When a robot arm overruns its first axis, a dog under the turntable must be caught by a replaceable piece that stands in the iron base. The base offers a boss of 54 x 56 mm in plan, 48 mm high, on a 14 mm deck. The dog passes with its lower edge 34 mm above the boss, and the turntable's underside is 64 mm above it. At full speed the arm brings 430 J, and the force must stay below 25 kN to spare the castings. Slow overruns are softened by a polyurethane tube slipped over the piece. Water can run onto it. The need is 200 a year, plus spares.

No elastic pin of this size absorbs 430 J, so this one bends and is then changed. S355 is strong, yet ductile enough to bend without breaking.

The diameter sets the force. A round bar of 20 mm yields fully at d³/6 x 355 MPa = 473 N m. As the pin leans away, the dog bears on it with its lower edge, 34 mm above the boss, so the pin gives way at about 14 kN, and the force rises as the steel hardens towards its tensile strength of 470 to 630 MPa. A 30 mm bar would pass on 47 kN even before it hardens.

A 25 mm bar would still miss the limit of 25 kN by 2 kN once it yields fully, and by 11 kN or more once hardened. Even at 630 MPa the 20 mm pin passes on only 840 N m / 34 mm = 24.7 kN. Without any hardening it takes the 430 J in a bend of 430 / 473 = 0.91 rad, or 52°, and its top still stands 36 mm above the boss and holds the dog. The base's designer is asked for a 20 mm hole in the boss, and for a tube of 19 mm bore and 33 mm outside, which grips the pin.

The pin is 104 mm long: 45 mm sit in the boss and 59 mm stand out, 5 mm short of the turntable. It is turned to 19.96 mm for a retaining compound in a 20 mm hole, which also keeps water out. The bar is hot-rolled, as cold drawing could harden it past 630 MPa. Both ends are chamfered by 1 mm. Zinc plating protects the rest.

The part in FreeCAD (millimetres):

```python
"""J1 stop pin. z = 0 is its lower end, 45 mm below the boss's top."""

import FreeCAD as App
import Part
from FreeCAD import Vector

FIT = 0.04                         # comes off a spigot's diameter

STOP_PIN = (20, 104)               # a 25 mm pin would pass on more than 25 kN

# (radius, height) points revolved about z
profile = [
    (0, 0),
    (STOP_PIN[0] / 2 - 1, 0),
    ((STOP_PIN[0] - FIT) / 2, 1),
    ((STOP_PIN[0] - FIT) / 2, STOP_PIN[1] - 1),
    (STOP_PIN[0] / 2 - 1, STOP_PIN[1]),
    (0, STOP_PIN[1]),
    (0, 0),
]
wire = Part.makePolygon([Vector(r, 0, z) for r, z in profile])
pin = Part.Face(wire).revolve(Vector(0, 0, 0), Vector(0, 0, 1), 360)

result = pin
Part.show(result)
```
